Under each end of a pool robot a small wheel can be set by hand to steer, up to 20 degrees either way, and this part carries it. Heights are from the floor, on the steering axis. The wheel is 36 mm in diameter and 12 mm wide, and turns on a 4 mm pin at 19 mm. The chassis has a round well of 31 mm radius, cut off flat by the robot's end wall 19 mm from the steering axis, with a flat roof from 42.5 to 45 mm. From it an upright tube rises to 62 mm, its bore tapering from 8.6 to 8.2 mm. An arc-shaped slot through the roof, 4.4 mm wide at 14 mm radius, sets the steering limits. A spring on top of the tube has to pull the part up with 20 N, so that friction holds the setting. Setting the wet robot down puts up to 45 N on the wheel. It works in pool water with grit; 100,000 a year.

Friction has to hold the setting, so the wheel's pin lies straight under the stem and side forces on the wheel have no lever to turn it. A disc of 18 mm radius bears flat against the roof of the well. The stem tapers from 8.2 to 7.8 mm inside the tube and ends 0.7 mm above it, where the spring is compressed; it is cored from above for a 3.5 mm screw.

I mould it in acetal, which slides on the chassis without grease. The two legs are about 2.9 mm thick at the pin. Their 3.95 mm holes grip the 4 mm pin, and 22.5 N in each is only 2 MPa of bearing pressure. A 4 mm peg runs in the curved slot, stops the fork at 20 degrees and shows 1.4 mm above the roof as a pointer. The mould draws along the stem, with slide pins for the cross holes.

The part in FreeCAD (millimetres):

```python
"""Fork. The floor lies at the origin; the wheel's pin lies along X."""

import math
import FreeCAD as App
import Part
from FreeCAD import Vector

WALL = 2.5
DRAFT = 1.0
STEER_ROOF = 42.5
STEER_TOP = 62
PEG_R = 14
CASTOR_R, CASTOR_W = 18, 12
CASTOR_Z = CASTOR_R + 1  # the robot rocks on its main axle, and only the leading wheel steers
BOTH = (1, -1)


def lean(height, angle=DRAFT):
    return height * math.tan(math.radians(angle))


def post(d, z0, z1, at=(0, 0), draft=DRAFT):
    """A round post or core pin of diameter d at z0 that narrows toward z1."""
    return Part.makeCone(d / 2, d / 2 - lean(z1 - z0, draft), z1 - z0, Vector(*at, z0))


def rod(d, start, end):
    way = Vector(*end) - Vector(*start)
    return Part.makeCylinder(d / 2, way.Length, Vector(*start), way)


def ruled(*polygons):
    wires = [Part.makePolygon([Vector(*v) for v in p + p[:1]]) for p in polygons]
    return Part.makeLoft(wires, True, True)


def pilot(d, z0, z1):
    """The cored hole for a thread-forming screw of size d, with its lead-in at z0."""
    down = Vector(0, 0, -1)
    lead_in = Part.makeCone(0.5 * d, 0.42 * d, 0.5, Vector(0, 0, z0), down)
    core = Part.makeCone(0.42 * d, 0.42 * d - lean(z0 - z1, 0.55), z0 - 0.5 - z1, Vector(0, 0, z0 - 0.5), down)
    return lead_in.fuse(core)


top = STEER_ROOF - 0.1
p = Part.makeCylinder(18, WALL, Vector(0, 0, top - WALL))
for i in BOTH:
    leg = [(-13, top - WALL), (13, top - WALL), (5.5, CASTOR_Z - 2), (3, CASTOR_Z - 5.5), (-3, CASTOR_Z - 5.5), (-5.5, CASTOR_Z - 2)]
    p = p.fuse(ruled(*([(i * (CASTOR_W / 2 + 2.1 + k * (1.7 - lean(top - z, 0.6))), y, z) for y, z in leg] for k in BOTH)))
p = p.cut(rod(3.95, (-12, 0, CASTOR_Z), (12, 0, CASTOR_Z)))
p = p.fuse(post(8.2, top, STEER_TOP + 0.7, draft=0.55))
p = p.cut(pilot(3.5, STEER_TOP + 0.7, STEER_TOP - 11))
p = p.cut(post(4, top - WALL, STEER_TOP - 13))
p = p.fuse(post(4, top, top + 4, (0, -PEG_R)))

result = p.removeSplitter()
Part.show(result)
```
